A water coil hangs in a door's sheet shell, and this part carries its right side and stops air from passing round it. Positions are from the door's centreline, the shell's rear face and the door's bottom. The coil's edge is at 222 mm, with fins from 10 to 70 in front of the rear face; full, the coil weighs about 55 kg. Its end plugs take M6 screws 40 in front at a height of 80, 57 at 1,980, and 23 at 1,940. The tubes warm by up to 30 K. The shell's rear flange begins at 228 and has M5 nuts at 240, at heights of 95, 166.5, 646.5, 740.5, 1,220.5, 1,293, 1,371.5, 1,851.5 and 1,945. Its front sheet is 108 in front, and its end caps leave 2,037 mm between them. Between heights of 902 and 1,070, latch and tools need everything beyond 232 free. 800 a year.

One bend does both jobs: a web along the coil's edge blocks the air, and a flange lies on the shell's rear face. It is galvanised steel, 1 mm thick, laser-cut and bent, and needs no paint. Half the coil is about 270 N, which on one M6 screw presses the sheet with only 270 / (6 × 1) = 45 MPa.

The web ends about 1 mm short of the shell's front sheet, and the part is 2,034 mm long, so it slips in between the caps. Nine 5.5 mm holes match the shell's nuts. The bottom plug's hole is 6.6 mm and fixes the coil's height. The two upper ones are 8 mm, because copper tubes about 1,860 mm long grow by 17 × 10⁻⁶ × 1,860 × 30 = 0.95 mm, and an M6 screw can then move 1 mm. Beside the latch the flange is cut back to 231 mm.

The part in FreeCAD (millimetres):

```python
"""Right coil side."""

from math import radians, tan, cos, sin
import FreeCAD as App
import Part
from FreeCAD import Vector

T, THIN, STOUT, BEND_R = 1.5, 1.0, 3.0, 1.5
CLEAR = {3: 3.4, 4: 4.5, 5: 5.5, 6: 6.6, 8: 9}
HEIGHT = 2040
WALL_Y = -118
RAKE_X = 193
RAKE = 13
LAP_Y = WALL_Y + T  # the sides lap behind the fan wall
TUBES = 22
TUBE_T = 4
FIN_H = 15.5
FIN_Z = 120
TUBE_PITCH = FIN_H + TUBE_T  # the stack is clamped to this while it is soldered
COIL_X, COIL_Y, ROW = (TUBES * TUBE_PITCH + FIN_H) / 2, -40, 17
TANK_Z = 80
SUPPLY, RETURN = (COIL_Y - ROW, 1980), (COIL_Y + ROW, 1940)  # where the pipes leave the headers (y, z)
COIL_FLANGE_X, COIL_SCREW_X, COIL_SCREW_Z = 248, 240, 95
GUARD_H = 573
GUARD_SCREW_DROP = 240
STAY_H = 56
STAY_Z = FIN_Z + 2 * (GUARD_H + 1) + STAY_H
GUARD_Z = [z + GUARD_H / 2 for z in (FIN_Z, FIN_Z + GUARD_H + 1, STAY_Z + 1)]
GASKET_X = 269
HANDLE_Z = 1041
DISH_TOP = 25
DISH_L = 160
HATCH_X = (231, GASKET_X - 1)  # lets in the keeper, and a driver for the handle's screws
SIDES = (1, -1)


def rake_y(x):
    return LAP_Y + (abs(x) - RAKE_X) * tan(radians(RAKE))


COIL_SCREWS = [(COIL_SCREW_X, z) for z in (COIL_SCREW_Z, HEIGHT - COIL_SCREW_Z)]
GUARD_SCREWS = [(COIL_SCREW_X, z + side * GUARD_SCREW_DROP) for z in GUARD_Z for side in SIDES]
PLUGS = [(COIL_Y, TANK_Z), SUPPLY, RETURN]
STAY_SCREWS = [(COIL_SCREW_X, STAY_Z - STAY_H / 2 - STOUT)]
FLANGE_SCREWS = COIL_SCREWS + GUARD_SCREWS + STAY_SCREWS

END_Y = round(rake_y(COIL_X)) + 3

# folded sheet
bend = Vector(COIL_X + THIN + BEND_R, -BEND_R, 3)


def bend_arc(radius, angles):
    points = [bend + Vector(radius * cos(radians(a)), radius * sin(radians(a)), 0) for a in angles]
    return Part.Arc(*points).toShape()


flange = Part.makePolygon([
    Vector(bend.x, 0, 3),
    Vector(COIL_FLANGE_X, 0, 3),
    Vector(COIL_FLANGE_X, THIN, 3),
    Vector(bend.x, THIN, 3),
])
web = Part.makePolygon([
    Vector(COIL_X, bend.y, 3),
    Vector(COIL_X, END_Y, 3),
    Vector(COIL_X + THIN, END_Y, 3),
    Vector(COIL_X + THIN, bend.y, 3),
])
outer = bend_arc(BEND_R + THIN, (90, 135, 180))
inner = bend_arc(BEND_R, (180, 135, 90))
profile = Part.Wire(flange.Edges + [outer] + web.Edges + [inner])
plate = Part.Face(profile).extrude(Vector(0, 0, HEIGHT - 6))

hatch = Part.makeBox(
    HATCH_X[1] - HATCH_X[0], 4 * T, DISH_L + 8,
    Vector(HATCH_X[0], -2 * T, HANDLE_Z + DISH_TOP - DISH_L / 2 - (DISH_L + 8) / 2),
)
screws = [
    Part.makeCylinder(CLEAR[5] / 2, 4 * T, Vector(x, -2 * T, z), Vector(0, 1, 0))
    for x, z in FLANGE_SCREWS
]


def plug(y, z, diameter):
    return Part.makeCylinder(diameter / 2, 4 * T, Vector(COIL_X - 2 * T, y, z), Vector(1, 0, 0))


tank_plug = plug(*PLUGS[0], CLEAR[6])
pipe_plugs = [plug(y, z, CLEAR[6] + 1.4) for y, z in PLUGS[1:]]  # room for the tubes to grow

result = plate.cut([hatch, tank_plug] + screws + pipe_plugs)
Part.show(result)
```
